Design the block under a fixed slewing ring that ends the steering travel, works two limit switches and is the home sensor's target. Radii are from the steering axis, depths from the ring's underside.

- Below the ring a plate swivels. The block runs in its channel, radius 87 to 106. The channel ends at a neck 46° wide with radial sides, whose top is 8 deep. Straight ahead, the neck is opposite the block.
- Hard stop: 135 to 142° each way, at 380 N m.
- Switch rollers: 4.8 diameter, 37.5° either side of the neck's middle, inner edge at radius 100.4, 6.8 to 10.7 deep. They trip after 1.5 outward, 4.7 at most, and should trip at 125 to 132° and stay pressed to the stop.
- Sensor: face 13.5 deep at radius 101, gap 1 to 3.
- The ring can be drilled at radius 96.5, between M8 threads 15° either side of the block's middle.

600 a year, indoors.

The stop sets the strength. At a mean radius of 94 mm, 380 N m is 4 kN. The block is milled from C45, 11.5 mm deep, which leaves the sensor a 2 mm gap and overlaps the neck by 3.5 mm. Each end has a radial flat from radius 89.5 to 98, so the pressure is 4,050 / (8.5 x 3.5) = 136 MPa.

The ends lie 19° either side of the middle. With the neck's 23° that stops the steering at 180 - 23 - 19 = 138°.

From each flat a ramp rises to radius 103.5 at 11° from the middle. It lifts the roller gently and trips the switch near 129°. The arc between the ramps holds the roller 3.1 mm in, below its 4.7 limit, as far as the stop.

Two M6 threads take screws from above through the ring. Between them a reamed 8 mm hole takes a dowel, which carries the 4 kN at about 80 MPa in shear and keeps the home position from shifting.

The model, in CadQuery:

```python
"""Striker. z is the steering axis and points up, with the ring's underside at z = 234; the block's middle lies on +x."""

import math
import cadquery as cq


def polar(r, angle):
    return r * math.cos(math.radians(angle)), r * math.sin(math.radians(angle))


RING_LOW = 234
CHASSIS_CIRCLE = 193
STRIKER_IN, STRIKER_OUT, STRIKER_END, STRIKER_LOW, STRIKER_HALF, STRIKER_DWELL = 89.5, 103.5, 98, 222.5, 19, 11
STRIKER_BOLTS = [polar(CHASSIS_CIRCLE / 2, a) for a in (-6.3, 6.3)]
STRIKER_THREAD = 6
STRIKER_DOWEL = 8

# a flat end for the hard stop, and a ramp for the switch's roller
striker = (
    cq.Workplane("XY", origin=(0, 0, STRIKER_LOW))
    .moveTo(*polar(STRIKER_IN, -STRIKER_HALF))
    .threePointArc(polar(STRIKER_IN, 0), polar(STRIKER_IN, STRIKER_HALF))
    .lineTo(*polar(STRIKER_END, STRIKER_HALF))
    .lineTo(*polar(STRIKER_OUT, STRIKER_DWELL))
    .threePointArc(polar(STRIKER_OUT, 0), polar(STRIKER_OUT, -STRIKER_DWELL))
    .lineTo(*polar(STRIKER_END, -STRIKER_HALF))
    .close()
    .extrude(RING_LOW - STRIKER_LOW)
)
striker = (
    striker.faces(">Z").workplane(origin=(0, 0, RING_LOW))
    .pushPoints(STRIKER_BOLTS)
    .hole(STRIKER_THREAD)
)
striker = (
    striker.faces(">Z").workplane(origin=(0, 0, RING_LOW))
    .pushPoints([(CHASSIS_CIRCLE / 2, 0)])
    .hole(STRIKER_DOWEL)
)

result = striker
```
